The rotor of our four-pole induction motor needs its iron. It turns at about 1,750 rpm, gives 8.1 N m, and about 24 N m on starting.

Outside it is a stator 100 mm long with a 95 mm bore and 36 slots, one every 10 degrees; keep 0.35 mm of air between them. Inside is a shaft with a 32.05 mm seat, which must drive without slipping. An aluminium cage is cast straight into the iron under pressure. Its end rings cover the faces from 28 to 46.6 mm from the axis, and its bars have to join them. The motor should start smoothly, without cogging or whine. Plan on 3,000 a year.

Like any iron in a changing field, this is a stack of thin sheets: 0.5 mm M400-50A, stamped and interlocked in the die. It is 100 mm long and finished at 94.3 mm across, for the 0.35 mm gap.

There are 28 slots for the bars, a number that differs from the stator's 36, so the teeth never all line up. Each sheet is also turned a little, which twists the slots by 10 degrees over the length, one stator slot. Both smooth the torque.

The slots are closed, with 0.95 mm of iron outside them, so the molten aluminium stays in. They taper from 4.8 mm wide outside to 2.4 mm inside, which keeps the teeth between them nearly even, 4.5 to 5.0 mm. They lie between 29.8 and 46.2 mm from the axis, within the end rings. The 32 mm bore is shrunk onto the shaft, 0.05 mm tight.

The model, in FreeCAD:

```python
"""Rotor core."""

import math
import FreeCAD as App
import Part
from FreeCAD import Vector

CORE_LONG = 100
CORE_BORE = 95
AIR_GAP = 0.35
SLOTS = 36
SLOT_PITCH = 360 / SLOTS
BARS, BAR_OUTER, BAR_INNER = 28, (43.8, 2.4), (31, 1.2)  # centre and radius of a bar's two ends
SKEW = SLOT_PITCH  # the bars twist by one stator slot
ROTOR_BORE = 32


def rotor_bars():
    """What fills the rotor's closed, skewed slots."""
    (far, large), (near, small) = BAR_OUTER, BAR_INNER
    flank = math.asin((large - small) / (far - near))
    across, up = math.sin(flank), math.cos(flank)
    head_low = Vector(far - large * across, -large * up, 0)
    head_high = Vector(far - large * across, large * up, 0)
    foot_high = Vector(near - small * across, small * up, 0)
    foot_low = Vector(near - small * across, -small * up, 0)
    slot = Part.Wire([
        Part.Arc(head_low, Vector(far + large, 0, 0), head_high).toShape(),
        Part.LineSegment(head_high, foot_high).toShape(),
        Part.Arc(foot_high, Vector(near - small, 0, 0), foot_low).toShape(),
        Part.LineSegment(foot_low, head_low).toShape(),
    ])

    # sweep up the axis, turning with a helix
    axis = Part.Wire([Part.makeLine(Vector(0, 0, 0), Vector(0, 0, CORE_LONG))])
    helix = Part.makeHelix(CORE_LONG * 360 / SKEW, CORE_LONG, 1)
    sweep = Part.BRepOffsetAPI.MakePipeShell(axis)
    sweep.setAuxiliarySpine(Part.Wire(helix.Edges), False, 0)
    sweep.add(slot, False, False)
    sweep.build()
    sweep.makeSolid()
    bar = sweep.shape().translated(Vector(0, 0, -CORE_LONG / 2))
    return [bar.rotated(Vector(0, 0, 0), Vector(0, 0, 1), i * 360 / BARS) for i in range(BARS)]


stock = 0

base = Vector(0, 0, -CORE_LONG / 2)
core = Part.makeCylinder(CORE_BORE / 2 - AIR_GAP + stock, CORE_LONG, base)
core = core.cut(Part.makeCylinder(ROTOR_BORE / 2 - stock, CORE_LONG, base))
core = core.cut(rotor_bars())

result = core
Part.show(result)
```
